- Carries the seven disks of a hard disk drive on its spindle, at 3,600 r/min.
- Datum: underside of the lowest disk, on the axis; heights in mm toward the clamp.
- Disks: aluminium, bore 100, 1.9 thick, with six spacer rings 8.1 high; the stack ends at 61.9. Tracks are 0.026 apart.
- Spindle: ground journal 15.04 across from 50.95 to 68.95, above a shoulder 23 across.
- The fixed bearing boss, 51 across, rises inside the stack to 49.95. The housing's floor is at -17.
- Clamp: a springy plate with a 30 bore and six M4 screws on a 42 circle. Unstressed, its underside lies 1.0 above the stack. It must be drawn down 0.5 onto a seat of radius 26.
- Balance: M4 set screws at radius 38, reached through six holes in the clamp, midway between its screws.
- The heads' arms come in to radius 55.5.
- Motor torque up to 0.75 N m; 4,000 a year.

The fixed boss rises almost 50 mm into the stack, so the hub is a bell over it. Its inside is 88 mm across, and its web begins at 50.95 mm, 1 mm above the boss.

I turn it from 6061-T6. A steel hub would grow less than the aluminium disks, by 50 × 11e-6 × 30 = 0.017 mm at the radius over 30 °C. That is more than half a track.

The body is 99.9 mm across, 0.1 mm under the disks' bore. A flange 106 mm across and 5 mm thick carries the lowest disk. The 15 mm bore is a press fit of 0.04 mm over the journal's 18 mm.

The clamp's seat stands 0.5 mm above the stack's top, so the plate is drawn down 0.5 mm. Outside it the face drops to 0.5 mm below the stack, clear of the clamp. A neck of 29.92 mm centres the clamp.

Twelve M4 threads run through the web, six for clamp screws and six for balancing.

The part in FreeCAD (millimetres):

```python
"""Disk hub. Heights run toward the clamp from the housing's floor, 17.05 mm below the brief's datum."""

import math

import FreeCAD as App
import Part
from FreeCAD import Vector


def polar_points(radius, start, z):
    angles = [math.radians(start + 60 * i) for i in range(6)]
    return [Vector(radius * math.cos(a), radius * math.sin(a), z) for a in angles]


def rim(shape, radius, z):
    return [e for e in shape.Edges if isinstance(e.Curve, Part.Circle)
            and abs(e.Curve.Radius - radius) < 1e-4 and abs(e.Curve.Center.z - z) < 1e-4]


DISKS = 7
DISK_BORE = 100
DISK_T = 1.9
DISK_PITCH = 10
FIRST_DISK = 18
RING_D = 106
DISK_Z = FIRST_DISK - DISK_T / 2
STACK_TOP = DISK_Z + (DISKS - 1) * DISK_PITCH + DISK_T
CLAMP_RIM = 1
CLAMP_SET = 0.5
CLAMP_PAD = 26
PAD_Z = STACK_TOP + CLAMP_RIM - CLAMP_SET
CLAMP_HOLES = polar_points(21, 0, PAD_Z)
HUB_WEIGHTS = polar_points(38, 30, PAD_Z)  # one of the pack's two balancing planes; the other is on the motor's rotor hub
HUB_Z = 68
HUB_TOP = 86

HUB = [(44, DISK_Z - 5), (RING_D / 2, DISK_Z - 5), (RING_D / 2, DISK_Z), (DISK_BORE / 2 - 0.05, DISK_Z), (DISK_BORE / 2 - 0.05, STACK_TOP - CLAMP_SET),
       (CLAMP_PAD, STACK_TOP - CLAMP_SET), (CLAMP_PAD, PAD_Z), (14.96, PAD_Z), (14.96, HUB_TOP), (7.5, HUB_TOP), (7.5, HUB_Z), (44, HUB_Z)]

profile = Part.makePolygon([Vector(r, 0, z) for r, z in HUB + HUB[:1]])
hub = Part.Face(profile).revolve(Vector(0, 0, 0), Vector(0, 0, 1), 360)

# Lead-in for the disks, then the flange's lower edges and the tip of the neck
hub = hub.makeChamfer(0.3, rim(hub, DISK_BORE / 2 - 0.05, STACK_TOP - CLAMP_SET))
hub = hub.makeChamfer(0.5, rim(hub, 44, DISK_Z - 5) + rim(hub, RING_D / 2, DISK_Z - 5))
hub = hub.makeChamfer(0.5, rim(hub, 14.96, HUB_TOP))

for holes in (CLAMP_HOLES, HUB_WEIGHTS):
    hub = hub.cut([Part.makeCylinder(4 / 2, PAD_Z - HUB_Z, p, Vector(0, 0, -1)) for p in holes])

result = hub
Part.show(result)
```
